In a small toy aircraft a level motor turns an upright rotor at 4 : 1 through this gear. The datum is the point where the two axes cross. The pinion lies below the gear, 5.5 to 9 mm out from the rotor axis: ten nylon teeth, module 0.3, 20° pressure angle, shifted by 0.3 module, 3.78 mm over the tips. The gear turns a 2 mm steel shaft with a knurl of 2.06 mm, and runs between bearing faces at −0.5 and +4.7 mm, with upward thrust on the upper one. It passes 2 mN m at 11,000 rpm, and 3.1 mN m when the rotor is blocked. Keep within 8.5 mm of the rotor axis. Both gears are unlubricated plastic and may be 0.1 mm out of place. Four per aircraft make 400,000 a year.

Acetal runs well dry against nylon, and injection moulding makes the crown teeth at no extra cost once the mould is cut.

The ratio asks for 40 teeth. They hang below the rim, from 5.9 to 7.1 mm out, and their flanks change along that width because the pinion rolls at a different radius at each point. Their root lies 2.01 mm above the motor axis, 0.12 mm clear of the pinion's tips, which covers the misplacement. Backlash is 0.17 mm, which covers it too: at 7.1 mm out the flanks lean 37°, so a mesh that is 0.1 mm too close takes up 2 × 0.1 × tan 37° = 0.15 mm. A backlash of 0.1 mm would fall 0.05 mm short, and the teeth would bind.

At 3.1 mN m the tooth force is 3.1 / 6 = 0.5 N, so the web can be light: 0.9 mm thick, with five spokes of 1.1 mm.

The hub is 4.85 mm long and leaves 0.35 mm of end float. Its 1.95 mm bore grips the knurl by 0.11 mm, and has a lead-in at both ends.

CAD program (build123d, mm):

```python
"""Crown gear. The origin is where the motor's axis meets the rotor's."""

import math
from build123d import *

DRIVE_Z = 14  # the motor axis in the aircraft's own z, which COLLAR_TOP and LOW_BUSH use too
MODULE, PINION_TEETH, GEAR_TEETH, PRESSURE, SHIFT, BACKLASH = 0.3, 10, 40, 20, 0.3, 0.17  # the flanks stay free when the mesh is 0.1 too close
DEDENDUM = 1.4  # in modules: the tips stay clear when the mouldings are 0.1 off
RATIO = GEAR_TEETH / PINION_TEETH
GEAR_FACE = (5.9, 6.5, 7.1)  # radii of the crown teeth's sections
GEAR_WEB, GEAR_RIM, GEAR_HUB, GEAR_SPOKES, GEAR_SPOKE = 0.9, 5.4, 4.4, 5, 1.1
GEAR_ROOT = MODULE * (PINION_TEETH / 2 + SHIFT + DEDENDUM)  # above the motor axis
GEAR_BORE = 1.95
BUSH_L = 3.2
END_FLOAT = 0.35
COLLAR_TOP, LOW_BUSH = 21.9, 10.3
GEAR_ENDS = (LOW_BUSH + BUSH_L + END_FLOAT, COLLAR_TOP - BUSH_L)
UP = (Align.CENTER, Align.CENTER, Align.MIN)


def both_sides(half):
    """An outline from its right half."""
    return [*half, *((-x, y) for x, y in reversed(half) if x)]


def lofted(sections, place, crowns=(), ruled=False):
    """A solid along x through the sections. The points named in crowns are the middles of arcs."""
    wires = []
    for x, points in sections:
        ring = [Vector(x, y, z) for y, z in points]
        ring.append(ring[0])
        wires.append(Wire([Edge.make_three_point_arc(*ring[i:i + 3]) if i + 1 in crowns else Edge.make_line(*ring[i:i + 2]) for i in range(len(points)) if i not in crowns]))
    return Solid.make_loft(wires, ruled).moved(place)


BASE_R = MODULE * PINION_TEETH / 2 * math.cos(math.radians(PRESSURE))


def half_tooth(radius):
    """Half the angle, in radians, that a pinion tooth takes up at this radius."""
    involute = lambda angle: math.tan(angle) - angle
    pressure = math.radians(PRESSURE)
    return (math.pi / 2 + 2 * SHIFT * math.tan(pressure)) / PINION_TEETH + involute(pressure) - involute(math.acos(min(BASE_R / radius, 1)))


def crown_tooth():
    """At each radius the tooth is that of the rack which rolls on the pinion there."""
    sections = []
    for radius in GEAR_FACE:
        rolling = radius / RATIO
        slope = math.tan(math.acos(BASE_R / rolling))
        half = lambda depth: rolling * (math.pi / PINION_TEETH - half_tooth(rolling)) - BACKLASH / 2 + (depth - rolling) * slope
        tip = max(GEAR_ROOT - (DEDENDUM + 1) * MODULE, rolling - (half(rolling) - 0.06) / slope)
        knee = GEAR_ROOT - (DEDENDUM - 1) * MODULE
        sections.append((radius, both_sides([(half(knee), GEAR_ROOT + 0.1), (half(knee), knee), (half(tip), tip)])))
    return lofted(sections, Location(), ruled=True)


low, high = (z - DRIVE_Z for z in GEAR_ENDS)
tooth = crown_tooth()
with BuildPart() as gear:
    with BuildSketch(Plane.XY.offset(GEAR_ROOT)) as web:
        Circle(GEAR_RIM)
        Circle(GEAR_HUB / 2 + 0.3, mode=Mode.SUBTRACT)
        with PolarLocations(GEAR_RIM / 2, GEAR_SPOKES):
            Rectangle(GEAR_RIM + 1, GEAR_SPOKE, mode=Mode.SUBTRACT)
        fillet(web.vertices(), 0.4)
        Circle(GEAR_HUB / 2 - 0.4)
    with Locations((0, 0, GEAR_ROOT)):
        Cylinder(GEAR_FACE[-1] + 0.15, GEAR_WEB, align=UP)
    extrude(amount=GEAR_WEB, mode=Mode.SUBTRACT)
    with BuildSketch(Plane.XZ):
        bore = GEAR_BORE / 2
        Polygon((bore + 0.2, low), (GEAR_HUB / 2 - 0.05, low), (GEAR_HUB / 2, GEAR_ROOT + GEAR_WEB), (GEAR_HUB / 2 - 0.03, high), (bore + 0.2, high), (bore, high - 0.3), (bore, low + 0.3), align=None)
    revolve(axis=Axis.Z)
    with PolarLocations(0, GEAR_TEETH, 180 / GEAR_TEETH):
        add(tooth)

result = gear.part
```
